A worm wheel's bronze toothed rim, 22 mm wide, needs a core that joins it to the customer's shaft. All positions are from the wheel's mid-plane.

- Customer's shaft: 28 mm, 8 mm key standing 3.3 mm into the hub, passing right through; the hub is 120 long.
- Two ball bearings, bore 50, 16 wide, inner faces at ±33.5.
- Seal lips on 50 mm, between ±51 and ±60.
- Rim: tooth roots at 60.85 mm radius, with at least 8 mm of bronze below them. It must not turn or slide, even when warm, and bronze grows more than this part may.
- Torque 185 N m either way at 14 rpm; 300 N sideways at the teeth.
- 20,000 a year.

Grey iron GJL-300 is stiff enough for the job, and sand casting gives disc, sleeve and cored bore in one piece. The ends are then turned and ground to 50 mm for bearings and seals, with 57 mm shoulders at ±33.5.

Friction alone could let go of a warm bronze rim, so the 96 mm disc carries twelve round lugs, left as cast, for the bronze to be poured round. They stand 4.5 mm proud, which leaves 8.3 mm of bronze up to the tooth roots. Each takes 185/0.05/12 = 310 N, about 7 MPa on its side. They are 10 wide under a 22 mm rim, so bronze closes over both ends and holds it sideways.

The bore touches the shaft only on a 40 mm land at each end. Between them is a 36 mm chamber, wide enough to clear the keyway. A key along both lands sees 13.2 kN over 80 × 3.3 mm, or 50 MPa.

The model, in CadQuery:

```python
"""Wheel hub."""

import math
import cadquery as cq

SPIGOT_FACE = 60
WALL_IN = 34
LEAD_IN = 0.8
WHEEL_BEARING = (50, 80, 16)
WHEEL_SHIM = (70, 79, 0.5)
WHEEL_PLAY = 0.04
TIGHT = 0.02
RIM_W = 22
DISC_R = 48
SHOULDER_D = 57
LUGS, LUG_W, LUG_R = 12, 10, 5.5
OUTPUT_HUB = (28, 8, 31.3)
LAND, CHAMBER_D, CHAMBER_END = 40, 36, 16
HUB_SHOULDER = WALL_IN - WHEEL_SHIM[2] - WHEEL_PLAY / 2


def turned(*outline):
    """A body of revolution about z, from (radius, z) corners."""
    return cq.Workplane("XZ").polyline(outline).close().revolve(360, (0, 0, 0), (0, 1, 0))


def keyway(bore, width, across, start, end):
    return (
        cq.Workplane("XY", origin=(0, 0, start))
        .box(across - bore / 2, width, end - start, centered=(False, True, False))
    )


def hub_disc(width):
    """Half of the hub's disc as cast, with the lugs that lock the bronze against turning and sliding."""
    disc = turned((0, 0), (DISC_R, 0), (DISC_R - width / 40, width / 2), (0, width / 2))
    lug = cq.Solid.makeCone(LUG_R, LUG_R - 0.5, LUG_W / 2)
    lugs = (
        cq.Workplane("XY")
        .polarArray(DISC_R - 1, 180 / LUGS, 360, LUGS)
        .eachpoint(lambda loc: lug.moved(loc))
    )
    return disc.union(lugs)


def sleeve_outline():
    """One end of the output sleeve, from its nose to the disc."""
    journal = (WHEEL_BEARING[0] + TIGHT) / 2
    return [
        (journal - 0.6, SPIGOT_FACE),
        (journal, SPIGOT_FACE - 1.5),
        (journal, HUB_SHOULDER),
        (SHOULDER_D / 2, HUB_SHOULDER),
        (SHOULDER_D / 2, RIM_W / 2 + 3),
        (SHOULDER_D / 2 + 3, RIM_W / 2),
    ]


# a land at each end, and a cored chamber between them
bore_r = OUTPUT_HUB[0] / 2
bore = turned(
    (0, 0),
    (CHAMBER_D / 2, 0),
    (CHAMBER_D / 2, CHAMBER_END),
    (bore_r, SPIGOT_FACE - LAND),
    (bore_r, SPIGOT_FACE - LEAD_IN),
    (bore_r + LEAD_IN * math.tan(math.pi / 6), SPIGOT_FACE),
    (0, SPIGOT_FACE),
)

hub = (
    turned((0, SPIGOT_FACE), *sleeve_outline(), (0, RIM_W / 2))
    .union(hub_disc(RIM_W))
    .cut(bore)
    .mirror("XY", union=True)
    .cut(keyway(*OUTPUT_HUB, -SPIGOT_FACE, SPIGOT_FACE))
)

result = hub
```
